- Carries a robot's wrist and the two motors that drive it.
- Datum: wrist axis; x rearward, y across, z up.
- Rear plate meets it at x 361: 52 mm spigot, 4 mm proud; M6 threads at y ±66, z ±20 and ±56; 5 mm pin at z 50.
- Wrist: 82 mm wide, sweeps a 119 mm radius.
- Reducer on y −58: 86 mm pilot, eight M5 screws on 96 mm.
- Bearing cap on y +58: 80 mm spigot, six M4 screws on 90 mm; an 80 mm seal behind it.
- Motors, 60 mm square: face at y −58, x 265, 136 mm long; face at y +58, x 175, 116 mm long. Plate screws M5, ±15 along and ±41 high from each shaft.
- Side covers: M4 at x 15, 120, 225, 312, z ±67; x 332, z ±24; x −58, z ±33.5.
- Motor plugs, on each motor's rearward side, must be reachable: the first motor's power plug at y 41.5 and encoder plug at y 67, the second's at y −21.5 and y −47.
- Leads come in through the rear spigot, which is bored 42 mm; their clip takes an M5 screw from below at x 240, y 17, z 56.
- Belly hatch on z −77: M4 at x 185, 255, 325, y ±39.
- Zero gauge for the wrist: 4 mm hole, 5 mm deep, from below at x 0, y 51, z −73.
- Bending 145 N m at the rear; coolant; 300 a year.

A hollow body with a fork suits a casting, and weight this far out loads every joint behind it. So it is sand-cast in A356 round two cores, aged to T6, and milled on its seats.

The fork is 88 mm wide, which clears the wrist by 3 mm a side. It is 125 mm deep from the axis, against the wrist's 119 mm sweep. Its 14 mm cheeks take the reducer and the bearing cap.

Behind it lies a motor room 208 mm long and 84 mm wide. Side windows, 68 mm high, let the 60 mm motors in; the longer one reaches out through the opposite window. An opening in the belly, 62 mm wide, gives access to the second motor's power plug and, while the first motor is out, to the lead clip's screw above it. The first motor's power plug and both encoder plugs lie at the side windows or just outside them, and are reached with the side covers off.

The end wall is 20 mm thick. It widens to 146 mm, so that the M6 heads at y ±66 stand outside the cheeks, where a key reaches them. A radial slot takes the pin, so the spigot alone centres the joint.

CAD program (FreeCAD, mm):

```python
"""Forearm."""

import math
import FreeCAD as App
import Part
from FreeCAD import Vector


def plane(origin, x_dir, z_dir):
    return App.Placement(origin, App.Rotation(x_dir, z_dir.cross(x_dir), z_dir, "ZXY"))


def up(z, x=0, y=0):
    return plane(Vector(x, y, z), Vector(1, 0, 0), Vector(0, 0, 1))


def down(z, x=0, y=0):
    return plane(Vector(x, y, z), Vector(1, 0, 0), Vector(0, 0, -1))


def near(y, x=0, z=0):
    return plane(Vector(x, y, z), Vector(1, 0, 0), Vector(0, -1, 0))


def far(y, x=0, z=0):
    return plane(Vector(x, y, z), Vector(1, 0, 0), Vector(0, 1, 0))


def rear(x, z=0):
    return plane(Vector(x, 0, z), Vector(0, 0, 1), Vector(1, 0, 0))


def shifted(on, x, y=0, z=0):
    return on * App.Placement(Vector(x, y, z), App.Rotation())


def polar(r, angle):
    return r * math.cos(math.radians(angle)), r * math.sin(math.radians(angle))


def ring_of(d, count, start=0):
    return [polar(d / 2, start + 360 * k / count) for k in range(count)]


def grid(xs, ys):
    return [(x, y) for x in xs for y in ys]


def box(x0, x1, y0, y1, r):
    """An outline is a list of corners (x, y, radius), counter-clockwise."""
    return [(x0, y0, r), (x1, y0, r), (x1, y1, r), (x0, y1, r)]


def oblong(length, width, r):
    return box(-length / 2, length / 2, -width / 2, width / 2, r)


def inset(corners, by):
    """A four-cornered outline, moved inward all around."""
    inward = ((1, 1), (-1, 1), (-1, -1), (1, -1))
    return [(x + by * i, y + by * j, r - by) for (x, y, r), (i, j) in zip(corners, inward)]


def around(items):
    return zip(items[-1:] + items, items, items[1:] + items[:1])


PITCH = {3: 0.5, 4: 0.7, 5: 0.8, 6: 1, 8: 1.25, 10: 1.5, 12: 1.75}
CLEARANCE = {3: 3.4, 4: 4.5, 5: 5.5, 6: 6.6, 8: 9, 10: 11, 12: 13.5, 16: 18}  # ISO 273, medium; M16 has 0.5 more
STOCK = 3  # machining stock on castings
LEAD_IN = 0.5  # chamfer on bores, spigots and shaft ends
RING_LEAD = 1
ZERO_PIN = (4, 5)  # a pair of these holes lies side by side across each joint; a two-pin gauge enters them when the axis is at zero
SLIP = 0.03  # a spigot is this much under its H7 bore
J5_GEAR = dict(front=(86, 14), case_holes=ring_of(96, 8, 22.5), case_screw=5)
DOWEL_FLOAT = 0.5  # a dowel that clocks a link is free by so much toward the pilot and away from it
NECK_SPIGOT = 52
END_X = 361
END_PLATE = oblong(146, 146, 12)
END_SCREWS, FLANGE_X = grid((-56, -20, 20, 56), (-66, 66)), 346  # they go in from the front, along the forearm's sides
END_DOWEL = (5, 50)
HALF_HIGH, SIDE, FORK, THROAT = 73, 58, 44, 125
FOREARM_ROOM, SIDE_WINDOW = box(THROAT + 8, 341, -66, 66, 10), box(138, 328, -34, 34, 10)
FOREARM_CLIP = down(56, 240, 17)
COVER_SCREWS = grid((15, 120, 225, 312), (-67, 67)) + grid((332,), (-24, 24)) + [polar(67, 150), polar(67, 210)]
BELLY_AT = down(-77, 255)
BELLY_WINDOW = oblong(130, 62, 10)
BELLY_SCREWS = grid((-70, 0, 70), (-39, 39))
J5_MOTOR, J6_MOTOR = near(-SIDE, 265), far(SIDE, 175)  # belts 630 and 450 long
PLATE_SCREWS = grid((-15, 15), (-41, 41))
WRIST_SEAL = (65, 80, 8)
BEARING_CAP = dict(spigot=WRIST_SEAL[1], holes=ring_of(90, 6))  # the reducer locates the wrist, and this bearing floats


def arcs(corners):
    """Where each corner's arc begins, its middle, and where it ends."""
    out = []
    for a, b, c in around(corners):
        p = Vector(b[0], b[1], 0)
        u = (Vector(a[0], a[1], 0) - p).normalize()
        v = (Vector(c[0], c[1], 0) - p).normalize()
        half = u.getAngle(v) / 2
        leg = b[2] / math.tan(half)
        middle = (u + v).normalize() * (b[2] / math.sin(half) - b[2])
        out.append((p + u * leg, p + middle, p + v * leg))
    return out


def outline(corners):
    edges = []
    for _, (a, m, b), (c, _, _) in around(arcs(corners)):
        if (b - a).Length > 1e-6:
            edges.append(Part.Arc(a, m, b).toShape())
        if (c - b).Length > 1e-6:
            edges.append(Part.LineSegment(b, c).toShape())
    return Part.Wire(edges)


def slab(corners, on, high):
    return Part.Face(outline(corners)).extrude(Vector(0, 0, high)).transformed(on.toMatrix())


def pad(corners, on, high, edge=0, draft=1.5):
    """A cast shape that rises from the plane with draft, its far edge rounded."""
    top = outline(inset(corners, high * math.tan(math.radians(draft))))
    top.translate(Vector(0, 0, high))
    shape = Part.makeLoft([outline(corners), top], True, True)
    if edge:
        shape = shape.makeFillet(edge, [e for e in shape.Edges if e.CenterOfMass.z > high - 0.01])
    return shape.transformed(on.toMatrix())


def spun(profile):
    """A solid of revolution about z from points (diameter, z)."""
    points = [Vector(d / 2, 0, z) for d, z in profile]
    face = Part.Face(Part.makePolygon(points + points[:1]))
    return face.revolve(Vector(0, 0, 0), Vector(0, 0, 1), 360)


def revolved(profile, on, at=((0, 0),)):
    shape = spun(profile)
    shapes = [shape.transformed(shifted(on, x, y).toMatrix()) for x, y in at]
    return shapes[0] if len(shapes) == 1 else Part.makeCompound(shapes)


def rod(d, z0, z1, on):
    return Part.makeCylinder(d / 2, z1 - z0, Vector(0, 0, z0)).transformed(on.toMatrix())


def faced(on, corners, above=STOCK + 2):
    """Mills away what stands above the plane within the outline."""
    return slab(corners, on, above)


def bored(on, d, depth, ring=False):
    """A round seat, H7 and with a lead-in; the lead-in is long if an O-ring has to pass it."""
    wide, angle = (RING_LEAD, 30) if ring else (LEAD_IN, 45)
    mouth = [(d, -wide / math.tan(math.radians(angle))), (d + 2 * wide, 0)]
    return revolved([(0, -depth), (d, -depth), *mouth, (0, 0)], on)


def point(d, depth):
    """The end of a hole: a drill's point of 140 degrees."""
    return [(0, -depth - d / 2 * math.tan(math.radians(20))), (d, -depth)]


def drilled(on, at, d, depth):
    return revolved([*point(d, depth), (d, 0), (0, 0)], on, at)


def cleared(on, at, screw, depth):
    """Clearance holes right through."""
    return drilled(on, at, CLEARANCE[screw], depth + 0.5)


def tapped(on, at, screw, depth, beyond=None):
    pitch = PITCH[screw]
    core, drill = round(screw - pitch + 1e-6, 1), depth + (beyond or 3 * pitch)
    return revolved([*point(core, drill), (core, -depth), (screw, -depth), (screw, 0), (0, 0)], on, at)


def tapped_through(on, at, screw, thick):
    return tapped(on, at, screw, thick + 2.2 * PITCH[screw], beyond=1.7 * PITCH[screw])


def dowel_slot(on, dowel, depth):
    """A radial slot for a dowel (diameter, radius): its flanks clock the link, and the pilot alone centres it."""
    wide = dowel[0] + SLIP
    return slab(oblong(wide + 2 * DOWEL_FLOAT, wide, wide / 2), shifted(on, dowel[1]), -depth)


def zero_hole(on, depth=ZERO_PIN[1]):
    """Drilled flat-bottomed and reamed, in a jig."""
    return rod(ZERO_PIN[0], -depth, 0.5, on)


def forearm_skin():
    half = HALF_HIGH + 1.5
    body = pad([(-half, -half, half), (END_X - 6, -half, 4), (END_X - 6, half, 4), (-half, half, half)], near(0), SIDE + STOCK)
    flange = pad(box(FLANGE_X - STOCK - 1, END_X + STOCK + 1, -half - 0.5, half + 0.5, 4), near(0), END_PLATE[2][1], edge=2)
    belly = pad(box(172, 338, BELLY_AT.Base.z - STOCK - 1, -60, 4), near(0), 49, edge=2)
    skin = body.fuse(flange).fuse(belly)
    return skin.fuse(skin.mirror(Vector(0, 0, 0), Vector(0, 1, 0))).removeSplitter()


def forearm_cores():
    """The room for the two motors, and the gap of the fork."""
    room = slab(FOREARM_ROOM, near(FORK - 2), 2 * FORK - 4)
    room = room.makeFillet(6, [e for e in room.Edges if e.BoundBox.YLength < 0.01])
    room = room.fuse(slab(SIDE_WINDOW, near(SIDE + STOCK + 1), 2 * (SIDE + STOCK + 1)))
    room = room.fuse(slab(BELLY_WINDOW, shifted(BELLY_AT, 0, 0, STOCK + 2), -24))
    room = room.fuse(rod(NECK_SPIGOT - 8, -30, STOCK + 2, rear(END_X)))
    room = room.cut(revolved([(0, -12), (22, -12), (14, 0), (0, 0)], FOREARM_CLIP))

    fork = slab(box(-100, THROAT, -FORK, FORK, 12), up(-90), 180)
    fork = fork.fuse(rod(J5_GEAR["front"][0] - 6, 0, SIDE + STOCK + 1, near(0)))
    fork = fork.fuse(rod(BEARING_CAP["spigot"] - 6, 0, SIDE + STOCK + 1, far(0)))
    return room.removeSplitter(), fork.removeSplitter()


forearm = forearm_skin()
for core in forearm_cores():
    forearm = forearm.cut(core)

cuts = []
for side, motor, bore in ((near(-SIDE), J5_MOTOR, J5_GEAR["front"][0]), (far(SIDE), J6_MOTOR, BEARING_CAP["spigot"])):
    cuts += [
        faced(side, box(-90, FLANGE_X, -90, 90, 11), above=END_PLATE[2][1] - SIDE + 1),
        bored(side, bore, SIDE - FORK + 1, ring=True),
        tapped(side, COVER_SCREWS, 4, 8.5),
        tapped(motor, PLATE_SCREWS, 5, 9),
    ]
cuts += [
    tapped_through(near(-SIDE), J5_GEAR["case_holes"], J5_GEAR["case_screw"], SIDE - FORK),
    tapped(far(SIDE), BEARING_CAP["holes"], 4, 8.5),
    faced(rear(END_X), oblong(170, 170, 11)),
    bored(rear(END_X), NECK_SPIGOT, 22),
    cleared(rear(END_X), END_SCREWS, 6, END_X - FLANGE_X),
    dowel_slot(rear(END_X), END_DOWEL, 9),
    faced(BELLY_AT, oblong(172, 116, 11)),
    tapped(BELLY_AT, BELLY_SCREWS, 4, 8.5),
    tapped(FOREARM_CLIP, ((0, 0),), 5, 9.5, beyond=1.5),
    zero_hole(down(-HALF_HIGH, 0, (SIDE + FORK) / 2)),
]
for tool in cuts:
    forearm = forearm.cut(tool)

result = forearm.removeSplitter()
Part.show(result)
```
